- Closes a toy quadcopter's underside and holds its battery, battery plug and power button. 100,000 a year.
- Datum: floor under the rotors' middle; y aft, z up, mm.
- Frame, underside z 15: tray 44 x 27; holes for 1.4 mm screws at (±24.2, -3.6), (±24.2, 18.6); locating holes 1.5 x 1.9 deep at (±22.8, 0.6).
- Battery: 32.2 wide, y -1 to 29, z 4.1 to 14.8, slid in from behind; its socket stands 4 mm out of the front and enters the plug. Its side arms stand at x ±19, with 0.8 mm barbs facing aft at y 22.1. It gets warm.
- Plug: 6.6 x 7 x 4, mouth at (-4.3, -1.3, 10.95) facing aft; side grooves 1.1 wide, 0.6 deep, 5.7 from the mouth.
- Button: 3.4 shank, 5 flange resting at z 10.8, lower end at z 5.3, at (6.5, -6.6). A flat floor must not press it.
- Takes knocks when landings bottom out.

Snaps and landing knocks call for a tough plastic, so it is PP, injection moulded with 0.75 mm walls.

The floor is stepped. The battery needs it at z 3.3, but ahead of the bay it rises to z 6. The button stands in a dish there, so a flat floor meets the bay first.

Kerbs guide the battery, and two roofed corners with 0.2 mm side play line up its nose before the connectors meet, and stop it 0.3 mm short of the plug. Jambs at the mouth stop the barbs 0.3 mm after they pass. A bead stiffens the lower edge of the mouth, at the cost of 0.7 mm of ground clearance.

Posts key into the plug's grooves and take the push and pull of the battery; two barbed catches hold it down. The undersides of roofs and catches are formed through windows in the floor, so the mould needs no slides. Twenty 4.2 mm vents let heat out.

The model, in build123d:

```python
"""Belly cover."""

import math
from build123d import *

WALL, DRAFT, SEAT_DRAFT, SHUT_DRAFT, LEAD_IN = 0.75, 1, 0.6, 3, 0.3
FRAME_Z = 15
TRAY_W = 44
TRAY_L = 27
TRAY_R = 3
CLEAR_D = 1.8
EAR_X, EAR_D, EAR_T = TRAY_W / 2 + 2.2, 4.4, 1  # where the belly cover is screwed on
COVER_SCREWS = [(side * EAR_X, y) for y in (-3.6, 18.6) for side in (1, -1)]
COVER_PINS, PIN_D, PIN_H = [(side * (TRAY_W / 2 + 0.8), 0.6) for side in (1, -1)], 1.3, 1.8
COVER_Z, NOSE_Z, COVER_REAR, STEP_Y = 3.3, 6, 23.5, -2.6  # the floor steps up ahead of the battery
COVER_FLOOR, NOSE_FLOOR, RIB = COVER_Z + WALL, NOSE_Z + WALL, 0.85
JAMB_L, SILL_L, SILL_H = 1.1, 4, 0.7  # ribs at the mouth of the bay, behind which the battery latches, and the bead that stiffens its lower edge
KERB_H, BAY_PLAY, POCKET_L, POCKET_LIP = 1.6, 0.2, 5.5, 2  # kerbs, and two roofed corners that guide and stop the battery's nose
VENT_D, VENT_PITCH, VENT_GRID, VENT_Y = 4.2, 5.2, (5, 4), 9.8
BUTTON_D = 3.4
BUTTON_PLAY = 0.2
DISH_D = 7.4
DISH_DEEP = 1
SLEEVE_TOP = 10.8
CASE_W = 32.2
CASE_FRONT = -1
CASE_H = 10.7
LATCH_T = 1.6
LATCH_GAP = 1.25
JAMB_X = CASE_W / 2 + LATCH_GAP + LATCH_T + BAY_PLAY
PROTECTION_SIZE = (30.2, 7, 0.8)
PROTECTION_Z = 8.4
PROTECTION_TOP = PROTECTION_Z + PROTECTION_SIZE[2]
POWER_X = -4.3
SOCKET_SIZE = (6, 6, 3.5)
PLUG_SIZE = (6.6, 7, 4)
PLUG_GAP = 0.3
PLUG_PLAY = 0.15
GROOVE_Y, GROOVE_W, GROOVE_DEEP = 5.7, 1.1, 0.6  # the cover keys into the plug's grooves
CATCH_Y, CATCH_W, CATCH_BARB = CASE_FRONT - 4.6, 2.2, 0.45  # and holds it down with two catches
POWER_Z = PROTECTION_TOP + SOCKET_SIZE[2] / 2
PLUG_Y = CASE_FRONT - PLUG_GAP
SWITCH_AT = (6.5, -6.6)
ON_FLOOR = (Align.CENTER, Align.CENTER, Align.MIN)


def pair(*shapes):
    return [*shapes, *(shape.mirror(Plane.YZ) for shape in shapes)]


def lean(height, angle=DRAFT):
    return height * math.tan(math.radians(angle))


def two(at, pitch, along_x=True):
    """Two places a pitch apart about a point."""
    return [(at[0] + k * pitch / 2, at[1]) if along_x else (at[0], at[1] + k * pitch / 2) for k in (-1, 1)]


def trough(inset, radius):
    """The tray's outline, drawn down to the floors of the nose and the bay, and running out past the cover's open end."""
    with BuildPart() as solid:
        for front, floor in ((-TRAY_L / 2, NOSE_Z), (STEP_Y, COVER_Z)):
            with BuildPart() as part:
                with BuildSketch(Plane.XY.offset(FRAME_Z)):
                    with Locations((0, front + inset)):
                        RectangleRounded(TRAY_W - 2 * inset, COVER_REAR - front + 2 * TRAY_R, TRAY_R - inset, align=(Align.CENTER, Align.MIN))
                extrude(amount=floor + inset - FRAME_Z, taper=DRAFT)
                fillet(part.edges().group_by(Axis.Z)[0], radius)
    return solid.part


def cover_bay():
    return trough(WALL, 0.4)


def cover_mouth():
    """All that lies behind the open end, which leans so that the mould can shut on it."""
    with BuildPart() as mouth:
        with Locations(Location((0, COVER_REAR, FRAME_Z), (SHUT_DRAFT, 0, 0))):
            Box(3 * TRAY_W, TRAY_W, TRAY_W, align=(Align.CENTER, Align.MIN, Align.CENTER))
    return mouth.part


def window(x0, x1, y0, y1, bottom, top, drafts):
    """The room under a hook or lip, down through the floor. Its sizes hold at the top, and each side has its own draft."""
    grow = [lean(top - bottom, draft) for draft in drafts]
    with BuildPart() as room:
        for z, (a, b, c, d) in ((top, (0, 0, 0, 0)), (bottom, grow)):
            with BuildSketch(Plane.XY.offset(z)):
                Polygon((x0 - a, y0 - c), (x1 + b, y0 - c), (x1 + b, y1 + d), (x0 - a, y1 + d), align=None)
        loft(ruled=True)
    return room.part


def cover_windows():
    """The rooms under the roofs of the bay's corners, with their ramps, and under the barbs that hold the plug."""
    cheek, rear = CASE_W / 2 + BAY_PLAY, CASE_FRONT + POCKET_L
    flank, barb = PLUG_SIZE[0] / 2 + PLUG_PLAY, POWER_Z + PLUG_SIZE[2] / 2 + PLUG_PLAY
    with BuildPart() as rooms:
        add(window(cheek - POCKET_LIP - 0.1, cheek, CASE_FRONT, rear + 0.1, COVER_Z, FRAME_Z, (SHUT_DRAFT, SEAT_DRAFT, SEAT_DRAFT, SHUT_DRAFT)))
        with BuildSketch(Plane.YZ.offset(cheek)):
            Polygon((rear - 1.5, FRAME_Z), (rear + 0.1, FRAME_Z), (rear, FRAME_Z + 0.5), align=None)
        extrude(amount=-POCKET_LIP - 0.1)
        mirror(about=Plane.YZ)
        with Locations((POWER_X, 0)):
            add(pair(window(flank - 1, flank, CATCH_Y - 0.1, CATCH_Y + CATCH_W + 0.1, NOSE_Z, barb, (SHUT_DRAFT, SEAT_DRAFT, SHUT_DRAFT, SHUT_DRAFT))))
    return rooms.part


def plug_holder():
    """About the plug's middle plane: a rest, two posts that key into its grooves and are tied to the front wall, and two barbed catches."""
    flank, under, over = PLUG_SIZE[0] / 2 + PLUG_PLAY, *(POWER_Z + k * (PLUG_SIZE[2] / 2 + PLUG_PLAY) for k in (-1, 1))
    groove, wall = PLUG_Y - GROOVE_Y, WALL / 2 - TRAY_L / 2
    with BuildPart() as holder:
        with BuildSketch(Plane.XY.offset(NOSE_FLOOR)):
            with Locations((flank - GROOVE_DEEP, groove)):
                Rectangle(GROOVE_DEEP + 1.4, GROOVE_W - 0.1, align=(Align.MIN, Align.CENTER))
        extrude(amount=over - NOSE_FLOOR, taper=SEAT_DRAFT)
        with BuildSketch(Plane.XY.offset(NOSE_FLOOR)):
            with Locations((flank + 0.1, wall)):
                Rectangle(RIB, groove - wall, align=(Align.MIN, Align.MIN))
            with Locations((0, wall)):
                Rectangle(RIB, STEP_Y - wall, align=(Align.CENTER, Align.MIN))
        extrude(amount=under - NOSE_FLOOR, taper=SEAT_DRAFT)
        with BuildSketch(Plane.XZ.offset(-CATCH_Y)):
            tip = PLUG_SIZE[0] / 2 - CATCH_BARB
            Polygon((flank, NOSE_Z), (flank + RIB + 0.2, NOSE_Z), (flank + RIB - 0.05, over + 1.2), (flank + 0.1, over + 1.2), (tip, over + LEAD_IN), (tip, over), (flank, over), align=None)
        extrude(amount=-CATCH_W)
        mirror(about=Plane.YZ)
    return holder.part


front, pin, rear = COVER_SCREWS[0][1], COVER_PINS[0][1], COVER_SCREWS[-1][1]
kerb, cheek, bore = CASE_W / 2 - lean(CASE_H, SEAT_DRAFT) + BAY_PLAY, CASE_W / 2 + BAY_PLAY, BUTTON_D / 2 + BUTTON_PLAY
nose = CASE_FRONT + POCKET_L
with BuildPart() as bay:
    add(cover_bay())
    with BuildSketch(Plane.XY.offset(FRAME_Z)):  # the jambs stay
        with Locations(*two((0, COVER_REAR), 2 * JAMB_X + 4)):
            Rectangle(4, 2 * JAMB_L)
    extrude(amount=COVER_Z - FRAME_Z, taper=-SEAT_DRAFT, mode=Mode.SUBTRACT)
with BuildPart() as cover:
    add(trough(0, 0.4 + WALL))
    with BuildSketch(Plane.XY.offset(FRAME_Z)):  # ears
        with Locations((0, (front + pin - 0.6) / 2)):
            RectangleRounded(2 * EAR_X + EAR_D, pin - front + EAR_D - 0.6, 1.8)
        with Locations((0, rear)):
            RectangleRounded(2 * EAR_X + EAR_D, EAR_D, 1.8)
    extrude(amount=-EAR_T)
    add(bay.part, mode=Mode.SUBTRACT)
    add(cover_mouth(), mode=Mode.SUBTRACT)
    with BuildSketch(Plane.XY.offset(COVER_Z)):  # sill
        with Locations((0, COVER_REAR + 0.5)):
            RectangleRounded(2 * JAMB_X + 2, SILL_L, 1, align=(Align.CENTER, Align.MAX))
    extrude(amount=-SILL_H, taper=20)
    with Locations(*((x, y, FRAME_Z) for x, y in COVER_PINS)):
        Cylinder(PIN_D / 2, PIN_H - 0.2, align=ON_FLOOR)
    chamfer(cover.edges().group_by(Axis.Z)[-1], LEAD_IN)
    with BuildSketch(Plane.XY.offset(COVER_FLOOR)):  # kerbs that guide the battery, flared at the mouth
        Polygon((kerb, nose - 1), (kerb + RIB, nose - 1), (kerb + RIB, COVER_REAR - 4), (kerb + RIB + 1.2, COVER_REAR - 0.2),
                (kerb + 1.2, COVER_REAR - 0.2), (kerb, COVER_REAR - 4), align=None)
        mirror(about=Plane.YZ)
    extrude(amount=KERB_H)
    with BuildSketch(Plane.XY.offset(COVER_FLOOR)):  # corners for the battery's nose
        with Locations((cheek - POCKET_LIP - 0.1, CASE_FRONT - RIB - 0.15)):
            Rectangle(POCKET_LIP + RIB + 0.25, POCKET_L + RIB + 0.25, align=(Align.MIN, Align.MIN))
        mirror(about=Plane.YZ)
    extrude(amount=FRAME_Z + RIB - COVER_FLOOR, taper=SEAT_DRAFT)
    with BuildSketch(Plane.XY.offset(COVER_FLOOR)):  # their ties to the walls
        with Locations((cheek, CASE_FRONT + 1.5)):
            Rectangle(TRAY_W / 2 - cheek - WALL + 0.1, RIB, align=(Align.MIN, Align.MIN))
        mirror(about=Plane.YZ)
    extrude(amount=FRAME_Z - EAR_T - COVER_FLOOR, taper=SEAT_DRAFT)
    with Locations((POWER_X, 0)):
        add(plug_holder())
    add(cover_windows(), mode=Mode.SUBTRACT)
    with Locations((*SWITCH_AT, NOSE_FLOOR)):  # sleeve of the button, on the back of its dish
        Cone(bore + RIB + lean(SLEEVE_TOP - NOSE_Z), bore + RIB, SLEEVE_TOP - NOSE_FLOOR, align=ON_FLOOR)
        Cone(DISH_D / 2 + LEAD_IN, bore + RIB - 0.1, DISH_DEEP, align=ON_FLOOR)
    with Locations((*SWITCH_AT, NOSE_Z)):
        Cone(bore, bore + lean(SLEEVE_TOP - NOSE_Z, SEAT_DRAFT), SLEEVE_TOP - NOSE_Z, align=ON_FLOOR, mode=Mode.SUBTRACT)
        Cone(DISH_D / 2, bore + 0.2, DISH_DEEP, align=ON_FLOOR, mode=Mode.SUBTRACT)
    with BuildSketch(Plane.XY.offset(COVER_Z)):  # vents
        with Locations((0, VENT_Y)):
            with GridLocations(VENT_PITCH, VENT_PITCH, *VENT_GRID):
                Circle(VENT_D / 2)
    extrude(amount=WALL, mode=Mode.SUBTRACT)
    with Locations(*((x, y, FRAME_Z - EAR_T) for x, y in COVER_SCREWS)):
        Cylinder(CLEAR_D / 2, EAR_T, align=ON_FLOOR, mode=Mode.SUBTRACT)

result = cover.part
```
